- Backs a lamp that wraps round a vehicle's corner: it closes the opening from inside and gives a self-adhesive LED strip something to stick to.
- Datum: the middle of the opening's height, on the corner's own axis.
- The hood's corner has an outside radius of 100 mm in 1.5 mm sheet. The opening is 39 mm high and runs through the quarter turn and 5 mm onto the flat at both ends. At the rear left corner a weld, ground flush outside only, runs down the hood's left side 15 mm past the bend.
- The strip is 38 mm high and 1.5 mm thick without its tape, and should finish flush with the hood.
- Its 3 mm lead leaves backward at one end, 3 mm past the bend, at mid-height.
- Only its own weight and a push by hand. Indoors.
- Four corners to a vehicle: 400 a year.

If the back lies against the hood's inside, a 1.5 mm strip stuck to it ends flush with a 1.5 mm hood. So the back's outer radius is 98.5 mm, and no step or spacer is needed.

It overlaps the opening by 14 mm on every side, which makes it 67 mm high and carries it 19 mm past the bend at both ends. That border is the gluing surface, wide enough for mounting tape. This tape sinks the back by its thickness, and the strip's own tape lifts the lamp by its. So both must be equally thick for the lamp to end flush; the model leaves them out. At the rear left corner the border crosses the hood's weld, which must be ground flush inside too before the back is glued in.

I use 1.5 mm DC01, laser-cut as a plain strip and rolled once. It is powder-coated dark, so any gap round the lamp doesn't shine. The lead gets a notch 8 mm high, open at one end and 18.5 mm long. It reaches in behind the strip's end. Once the back is glued in, the hood covers the notch's outer 14 mm and leaves a window 4.5 mm long and 8 mm high. So the 3 mm lead is threaded through from outside, with no plug on its end, before the strip is stuck down.

The model, in build123d:

```python
"""Lamp back."""

from build123d import *

CORNER = 100
SKIN = 1.5
LAMP_H = 39
LAMP_RUN = 5
LAMP_LAP = 14
UP = (0, 0, 1)
FRONT = (1, 0, 0)
LEFT = (0, 1, 0)


def at(origin, z=UP, x=FRONT):
    return Plane(origin, x_dir=x, z_dir=z).location


def corner_band(inset, run, height, thickness=SKIN):
    """A strip round one corner, about the corner's own centre."""
    with BuildPart() as strip:
        with BuildSketch():
            with Locations((-CORNER, -CORNER)):
                RectangleRounded(4 * CORNER - 2 * inset, 4 * CORNER - 2 * inset, CORNER - inset)
                RectangleRounded(4 * CORNER - 2 * (inset + thickness), 4 * CORNER - 2 * (inset + thickness), CORNER - inset - thickness, mode=Mode.SUBTRACT)
            with Locations((CORNER, CORNER)):
                Rectangle(2 * (CORNER + run), 2 * (CORNER + run), mode=Mode.INTERSECT)
        extrude(amount=height / 2, both=True)
    return strip.part


with BuildPart() as back:
    add(corner_band(SKIN, LAMP_RUN + LAMP_LAP, LAMP_H + 2 * LAMP_LAP))
    with Locations(at((-LAMP_RUN - LAMP_LAP, CORNER, 0), LEFT)):  # notch for the lead
        Box(2 * (LAMP_LAP + LAMP_RUN - 0.5), 8, 10, mode=Mode.SUBTRACT)

result = back.part
```
